This is the deck that closes a small quadcopter's body and carries its battery. Datum: craft centre, x left, y aft, mm.

It's held by M3 button screws from above at (±13.5, −40.5), (±17, 27.5) and (±13.5, 77). Pads hold the battery 2 mm above the deck, and it presses with 22 N in hard climbs.

The camera's cage stands up ahead of y = −44.4. The tail shell stands up behind y = 82.9, and a brow on it, 16.4 wide, comes forward to y = 80.6. A camera mount 18.2 wide rises through the front, as far back as y = −34.55. A knock on that camera pushes each front screw rearward with 126 N.

Side covers stand about 20 from the centre line around y = 0. A 20 mm strap must pass down between cover and deck there. A second one goes under the deck and out through the covers at y = 37 to 58. The covers end at the deck's underside, which holds them down.

The bay beneath needs some venting. Make 1,500 a year, light and at low cost.

The longest span is 68 mm, between front and middle screws. With 2.5 mm of phenolic laminate, the battery gives (22 × 68/4)/(30.6 × 2.5²/6) = 12 MPa, well within the material's 100 MPa or so. The camera knock adds 126/(3 × 2.5) = 17 MPa of bearing at each front screw. So a plain routed plate is enough.

It is 127 mm long and 43 mm at its widest. An 18.6 mm notch, open at the front, takes the camera mount with 0.2 mm of play a side. The waist is 31.8 mm wide from y = −10.8 to 12.3, so a 20 mm strap passes between deck and cover.

Three slanted vents on each side and a long slot behind them let air out. The edges are stepped down by 1 mm, clear of all six screw heads. A shallow groove runs along the centre.

CAD program (CadQuery, mm):

```python
"""Top plate."""

import math

import cadquery as cq

M3_CLEAR = 3.2
EDGE = 0.4  # chamfer on routed edges
TOP_T = 2.5
POST_X = 13.5
FRONT_SCREW = (POST_X, -40.5)
MIDDLE_POST = (17, 27.5)
REAR_POST = (POST_X, 77)
NOTCH_W, NOTCH_Y = 18.6, -34.3
TOP_OUTLINE = [(NOTCH_W / 2, NOTCH_Y, 2.5), (NOTCH_W / 2, -44.2, 0.8), (16.6, -44.2, 1), (17.2, -36, 6), (21.5, -29.5, 2), (21.5, -19.5, 2), (15.9, -10.8, 2), (15.9, 12.3, 2), (20.4, 19, 2),
               (20.5, 29.5, 3), (17, 36, 4), (16.2, 40, 6), (15.6, 70.3, 4), (17.6, 74.5, 3), (17.4, 81, 1.5), (16.2, 82.8, 1), (11.2, 82.8, 1), (8.6, 80.3, 2)]
TOP_STEPS = [[(18.6, -40), (17.2, -34.5, 3), (19.9, -22.3, 2), (15.3, -14, 4), (15.3, 18.3, 3), (22, 25)],  # walls of the rebates along the edge, before and behind the middle screw
             [(22, 28.5), (16, 33.5, 1.6), (15.8, 38, 1.6), (14, 40.5, 1.6), (13.2, 70.5, 1.6), (19, 77.5)]]
TOP_STEP_DEPTH, TOP_STEP_OUT = 1, 25
TOP_VENT = [(8.5, 19), (13, 22.6), (13, 25.8), (8.5, 22.2)]
TOP_VENT_PITCH, TOP_VENT_R = 5.3, 0.8
TOP_SLOT = [(0, 53.6, 1.1), (2.5, 56.5, 1.1), (1.3, 70.4, 1.1), (-1.3, 70.4, 1.1), (-2.5, 56.5, 1.1)]
TOP_GROOVE = (-15.3, 18.5, 2.2, 0.4)  # from, to, width, depth


def outline(corners, z=0, r=0):
    """A closed wire at height z through corners (u, v) or (u, v, radius)."""
    points = [cq.Vector(c[0], c[1]) for c in corners]
    wire = cq.Workplane("XY", origin=(0, 0, z))
    for i, corner in enumerate(corners):
        radius = corner[2] if len(corner) > 2 else r
        point = points[i]
        back = (points[i - 1] - point).normalized()
        ahead = (points[(i + 1) % len(points)] - point).normalized()
        half_angle = back.getAngle(ahead) / 2
        setback = radius / math.tan(half_angle)
        start = point + back * setback
        wire = wire.lineTo(start.x, start.y) if i else wire.moveTo(start.x, start.y)
        if radius:
            middle = point + (back + ahead).normalized() * (radius / math.sin(half_angle) - radius)
            end = point + ahead * setback
            wire = wire.threePointArc((middle.x, middle.y), (end.x, end.y))
    return wire.close()


def flipped(corners):
    return [(-c[0], *c[1:]) for c in reversed(corners)]


def whole(half):
    return [*half, *flipped(half)]


def pair(place):
    return [place, (-place[0], *place[1:])]


TOP_SCREWS = [*pair(FRONT_SCREW), *pair(MIDDLE_POST), *pair(REAR_POST)]


def top_vents():
    vents = outline(TOP_SLOT).extrude(TOP_T)
    for corners in (TOP_VENT, flipped(TOP_VENT)):
        vent = outline(corners, r=TOP_VENT_R).extrude(TOP_T)
        for k in range(3):
            vents = vents.add(vent.translate((0, k * TOP_VENT_PITCH, 0)))
    return vents.combine()


def top_groove():
    start, end, width, depth = TOP_GROOVE
    return (
        cq.Workplane("XY", origin=(0, 0, TOP_T))
        .center(0, (start + end) / 2)
        .slot2D(end - start, width, 90)
        .extrude(-depth)
    )


def top_step(wall):
    return [(TOP_STEP_OUT, wall[0][1]), *wall, (TOP_STEP_OUT, wall[-1][1])]


plate = outline(whole(TOP_OUTLINE)).extrude(TOP_T).faces("|Z").edges().chamfer(EDGE)
for wall in TOP_STEPS:
    for corners in (top_step(wall), flipped(top_step(wall))):
        plate = plate.cut(outline(corners, TOP_T).extrude(-TOP_STEP_DEPTH))
plate = plate.cut(top_groove())
plate = plate.cut(top_vents())
plate = plate.cut(cq.Workplane("XY").pushPoints(TOP_SCREWS).circle(M3_CLEAR / 2).extrude(TOP_T))

result = plate
```
